The rotating top of a drone motor joins three things: the propeller, the shaft and the steel ring that holds the magnets. It must also move cooling air out of the motor.

Heights are from the propeller's seat, downward. The propeller bolts on with four M5 screws on a 32 mm circle, reaching 7.8 mm in. The shaft is 16.04 mm where it sits in this part, with a 20 mm head above the seat. The inner ring of the top bearing, 20.4 mm across, lies at 12 mm; the fixed tower round it is 40 mm across, also at 12 mm. The steel ring is 112 mm inside, 116 outside, its upper edge at 9 mm. Fixed windings reach up to 10.5 mm, out to a radius of 50 mm.

Thrust is 283 N, torque 18 N m at peak, speed 3,000 rpm. It works from -10 to 45 °C, in rain. 800 a year.

Balance at 3,000 rpm decides the process. The shaft seat and the ring's spigot are turned in one chucking, so they run true to each other. 6061 keeps the spinning mass low.

The spigot is 112.1 mm, a 0.1 mm press in the ring. Aluminium shrinks more than steel, about 0.04 mm here from 20 down to -10 °C, so some grip remains in frost.

A 46 mm hub, 10 mm thick, gives the M5 threads their depth. It clears the fixed tower by 2 mm, while a 20 mm boss reaches down to the bearing's inner ring and clamps only that. The shaft's head holds the cap down against thrust.

Outside the hub the top is 4 mm thick. Twenty-four slots, 8 mm wide, cut the rim into webs that throw air out through 5 mm high openings above the ring. At peak torque each web carries only about 14 N.

The model, in build123d:

```python
"""Bell cap. The webs round its rim carry the flux ring and pump the cooling air.
z points up, and the propeller's seat is at z = 57."""

from math import sqrt
from build123d import *

LEAD = 0.5  # lead-in chamfers
BELL_D = 116
RING_ID = 112
RING_TO = 48
BELL_TOP = 57
HUB_PCD = 32
BEARING_6002, BEARING_Z = (15, 32, 9), (10, 36)
TOWER_TOP = BEARING_Z[1] + BEARING_6002[2]
SHAFT_SEAT = 16
BELL_SPIGOT, BELL_T, BELL_HUB, BELL_FAN_R, BELL_VENTS, BELL_VENT_W = 4, 4, (46, 47), 52, 24, 8
DOWN = (Align.CENTER, Align.CENTER, Align.MAX)
BOTH = (1, -1)


def bore(d, depth):
    Cylinder(d / 2, depth, align=DOWN, mode=Mode.SUBTRACT)


def lead_in(d, size=LEAD):
    Cone(d / 2, d / 2 + size, size, align=DOWN, mode=Mode.SUBTRACT)


def turned(profile):
    """A solid of revolution about z from (diameter, z) corners."""
    with BuildPart() as part:
        with BuildSketch(Plane.XZ):
            Polygon(*[(d / 2, z) for d, z in profile], align=None)
        revolve(axis=Axis.Z)
    return part.part


def square(pcd):
    return [(x * pcd / sqrt(8), y * pcd / sqrt(8)) for x in BOTH for y in BOTH]


BELL_FROM = RING_TO - BELL_SPIGOT
BELL_SHAPE = [(RING_ID - 0.9, BELL_FROM), (RING_ID + 0.1, BELL_FROM + LEAD), (RING_ID + 0.1, RING_TO), (BELL_D, RING_TO), (BELL_D, BELL_TOP - 2), (BELL_D - 4, BELL_TOP)]

with BuildPart() as cap:
    add(turned([(SHAFT_SEAT, BELL_FROM), *BELL_SHAPE, (SHAFT_SEAT, BELL_TOP)]))
    add(turned([(0, BELL_FROM), (2 * BELL_FAN_R, BELL_FROM), (2 * BELL_FAN_R, BELL_TOP - BELL_T), (BELL_HUB[0], BELL_TOP - BELL_T), BELL_HUB,
                (20, BELL_HUB[1]), (20, TOWER_TOP), (0, TOWER_TOP)]), mode=Mode.SUBTRACT)
    with BuildSketch(Plane.XY.offset(BELL_FROM)):
        with PolarLocations(BELL_FAN_R + 2, BELL_VENTS):
            Rectangle(12, BELL_VENT_W)
    extrude(amount=BELL_TOP - BELL_T - BELL_FROM, mode=Mode.SUBTRACT)
    with Locations((0, 0, BELL_TOP)):
        lead_in(SHAFT_SEAT)
    with Locations(*[(*p, BELL_TOP) for p in square(HUB_PCD)]):
        bore(5, BELL_TOP)

result = cap.part
```
